A small tracked classroom robot needs a post that holds its line sensor just above the floor. The post hangs from a 3 mm plate with a 2 mm bracket lying on it; both have two 4.2 mm holes, 16 mm apart across the robot. The sensor's 1.6 mm circuit board, with two matching holes, goes flat under the post's foot, 48 mm below the plate's underside. A socket on that board begins 4.5 mm behind the line of the holes, so nothing may reach further back there.

If the robot runs into something, the sensor takes up to 10 N, 57 mm below the plate. Pupils will also reuse the post as a general building piece with M4 screws and parts on an 8 mm grid. Indoor use. 50,000 a year.

The post must be a useful building piece as well as a hanger, so I make it a length of grooved bar: 6063 aluminium, extruded, sawn to 48 mm, drilled, tapped and anodised. The section is 24 × 8 mm. With the screws on its middle line the rear face lies 4 mm back, which clears the socket by 0.5 mm.

Two 3.3 mm ports run through the extrusion, 16 mm apart. That is the core size for M4, so the ends only need tapping, 8.5 mm deep. The bump gives 10 × 57 = 570 N mm. Over the 4 mm from screws to edge that is 142 N, or 71 N a screw, which is little for M4.

For rebuilding, six 4.2 mm cross holes stand at 16 mm pitch in two rows. The groove in one broad face has ribs at M4 pitch, offset by half a pitch between its walls, so a screw bites anywhere along it. The cross holes cut the ports 5.9 mm from each end, which limits the useful thread there.

The part in OpenSCAD (millimetres):

```openscad
// Mast beam, drawn lying down, with the origin in the middle of the bar.
//
// On the robot +x points up and +z forward: the plate's underside is at x = 24, the sensor's board at x = -24, and the groove faces forward.

$fn = 96;
eps = 0.01;

GRID = 8;
PITCH = 2 * GRID;
M4 = 4;
M4_PITCH = 0.7;
HOLE = 4.2; // clears M4
STRIP = 24; // width of beams, plates and bracket
BEAM_T = 8;
MAST_L = 48;
BEAM_EDGE_R = 0.4;
PORT_D = 3.3; // screw port, the core size of M4
PORT_TAP = 8.5;
GROOVE_MOUTH = 4.6;
GROOVE_LEAD = 1;
GROOVE_DEPTH = 6;
// ribs that take an M4 screw: a crest of one wall faces a root of the other
GROOVE_CREST = 3.4;
GROOVE_ROOT = 4.1;
GROOVE_RIB = M4_PITCH;
SIDES = [1, -1];

// One wall of the groove, from its floor up to its mouth.
function groove_wall(widths) =
    let (
        top = BEAM_T / 2,
        bottom = top - GROOVE_DEPTH,
        ribs = floor((GROOVE_DEPTH - GROOVE_LEAD) / GROOVE_RIB)
    )
    concat(
        [for (k = [0 : 2 * ribs - 1]) [widths[k % 2] / 2, bottom + k * GROOVE_RIB / 2]],
        [[GROOVE_MOUTH / 2, top - GROOVE_LEAD + 0.2], [GROOVE_MOUTH / 2, top + eps]]
    );

module groove() {
    one = groove_wall([GROOVE_ROOT, GROOVE_CREST]);
    other = groove_wall([GROOVE_CREST, GROOVE_ROOT]);
    polygon(concat(one, [for (i = [len(other) - 1 : -1 : 0]) [-other[i][0], other[i][1]]]));
}

// The extruded section, across (y) and up (z); the groove opens upward.
module beam_section() {
    difference() {
        offset(r = BEAM_EDGE_R) offset(delta = -BEAM_EDGE_R)
            square([STRIP, BEAM_T], center = true);
        groove();
        for (side = SIDES)
            translate([side * PITCH / 2, 0]) circle(d = PORT_D);
    }
}

module port_taps(length) {
    for (side = SIDES, y = [-PITCH / 2, PITCH / 2])
        translate([side * (length / 2 - PORT_TAP), y, 0])
            rotate([0, side * 90, 0])
                cylinder(d = M4, h = PORT_TAP + eps);
}

module beam_holes(length) {
    for (y = [-GRID, GRID], x = [GRID : PITCH : length - 1])
        translate([x - length / 2, y, 0])
            cylinder(d = HOLE, h = BEAM_T + 2 * eps, center = true);
}

module bar(length) {
    difference() {
        rotate([90, 0, 90])
            linear_extrude(height = length, center = true) beam_section();
        port_taps(length);
        beam_holes(length);
    }
}

bar(MAST_L);
```
